Please design the side wall of the drone's battery bay, 200 a year for left and right. Datum: the floor's top face, the middle of the bay's length, and the wall's inner face, past which the packs slide.

- Floor: 4 mm rivets 18 mm outboard, at 0 and ±104 mm along.
- Frame plate, 166 mm up: M4 screws from above, 13 mm outboard, at ±40 and ±115 mm.
- End walls, whose inner faces lie at ±145 mm: fixings 22 mm outboard. The front wall takes 4 mm rivets at heights of 41, 73, 89 and 121 mm; the rear door takes one M3 thumb screw at 73 mm.
- Round posts begin 31 mm outboard, at ±112 mm.
- Leg sockets under the frame plate begin 23 mm outboard, at ±75 mm.
- Foam pads, 26 mm long, are stuck on the inner face at ±104 mm.

Packs and payload weigh 31 kg; at 3 g allow 456 N a wall. The packs need air.

Packs slide along the inner face, so everything that fastens the wall has to point outward. That makes it a shallow tray: one sheet with four flanges, laser-cut and bent.

The lower flange and the ends reach 29 mm outboard, 2 mm short of the posts; the upper one needs only 21 mm, which ends 2 mm short of the leg sockets. The end flanges stop 8 mm short of floor and plate, so that the corners can be bent without welding.

The model has 1.5 mm 5052-H32, which bends cleanly. Each of the three floor rivets pulls with 152 N on an 18 mm lever. Spread at 45 degrees from its 7 mm head, that bends about 43 mm of the flange and makes about 170 MPa. The yield is typically 193 MPa, but only about 160 MPa is guaranteed, so at 3 g the flange as drawn may stay bent. The sheet must become 2 mm thick (BAY_T = 2), with rivets 0.5 mm longer; that brings the stress down to about 95 MPa.

Both ends carry the same four 4.2 mm holes. Each takes a rivet or the shank of an M3 clinch nut, so one part, turned round, serves left and right. M4 clinch nuts sit in the top flange, so nobody has to hold a nut while the screws go in from above.

Two upright slots, 72 x 5 mm, let air to the packs between the foam pads. Paint finishes it.

The model, in OpenSCAD:

```openscad
// Bay side, drawn where it stands in the drone: the floor's top face lies at z = 432, the wall's inner face at x = 112 with +x outboard, and the middle of the bay's length at y = 0.

$fn = 96;

ARM_Z = 625;
PLATE_T = 2;
PLATE_GAP = 50;
BELLY_Z = ARM_Z - PLATE_GAP / 2 - PLATE_T;
BAY_Z = 432;
BAY_X = 112;
BAY_Y = 145;
BAY_FRONT_X = 141;
BAY_T = 1.5;
BAY_TOP_X = 133;
BAY_FLANGE_Y = 135;
BAY_RIVET_X = 130;
BAY_RIVET_Y = [-104, 0, 104];
BAY_SCREW_X = 125;
BAY_SCREW_Y = [-115, -40, 40, 115];
RIVET_HOLE = 4.2;
CLINCH_HOLE = 5.4;
PANEL_RIVET_X = 134;
PANEL_RIVET_Z = [473, 505, 521, 553];
SIDE_SLOT = [72, 5];
SIDE_SLOT_AT = [78, 494];

BAY_SIDE_CUT = 8; // the end flanges stop short of the long ones

x = BAY_X + BAY_T / 2;
low = BAY_Z + BAY_T / 2;
high = BELLY_Z - BAY_T / 2;

function arc(centre, r, from, to, steps = $fn / 4) =
    [for (i = [0:steps])
        let (a = from + (to - from) * i / steps)
        centre + r * [cos(a), sin(a)]];

// The section of a bent sheet, open towards +x, from its outer faces and the ends of its two flanges; the inside radius is one thickness.
module bent(bottom, top, bottom_end, top_end, t) {
    c1 = [BAY_X + 2 * t, bottom + 2 * t];
    c2 = [BAY_X + 2 * t, top - 2 * t];
    polygon(concat(
        [[bottom_end, bottom]],
        arc(c1, 2 * t, 270, 180),
        arc(c2, 2 * t, 180, 90),
        [[top_end, top], [top_end, top - t]],
        arc(c2, t, 90, 180),
        arc(c1, t, 180, 270),
        [[bottom_end, bottom + t]]
    ));
}

module slot(length, width) {
    hull()
        for (s = [-1, 1])
            translate([0, s * (length - width) / 2])
                circle(d = width);
}

difference() {
    union() {
        rotate([90, 0, 0])
            linear_extrude(2 * BAY_FLANGE_Y, center = true)
                bent(BAY_Z, BELLY_Z, BAY_FRONT_X, BAY_TOP_X, BAY_T);
        translate([0, 0, BAY_Z + BAY_SIDE_CUT])
            linear_extrude(BELLY_Z - BAY_Z - 2 * BAY_SIDE_CUT)
                bent(-BAY_Y, BAY_Y, BAY_FRONT_X, BAY_FRONT_X, BAY_T);
    }
    for (v = BAY_RIVET_Y)
        translate([BAY_RIVET_X, v, low])
            cylinder(h = 2 * BAY_T, d = RIVET_HOLE, center = true);
    for (v = BAY_SCREW_Y)
        translate([BAY_SCREW_X, v, high])
            cylinder(h = 2 * BAY_T, d = CLINCH_HOLE, center = true);
    for (z = PANEL_RIVET_Z)
        translate([PANEL_RIVET_X, 0, z])
            rotate([90, 0, 0])
                cylinder(h = 3 * BAY_Y, d = RIVET_HOLE, center = true);
    for (s = [-1, 1])
        translate([x, s * SIDE_SLOT_AT[0], SIDE_SLOT_AT[1]])
            rotate([90, 0, 90])
                linear_extrude(2 * BAY_T, center = true)
                    slot(SIDE_SLOT[0], SIDE_SLOT[1]);
}
```
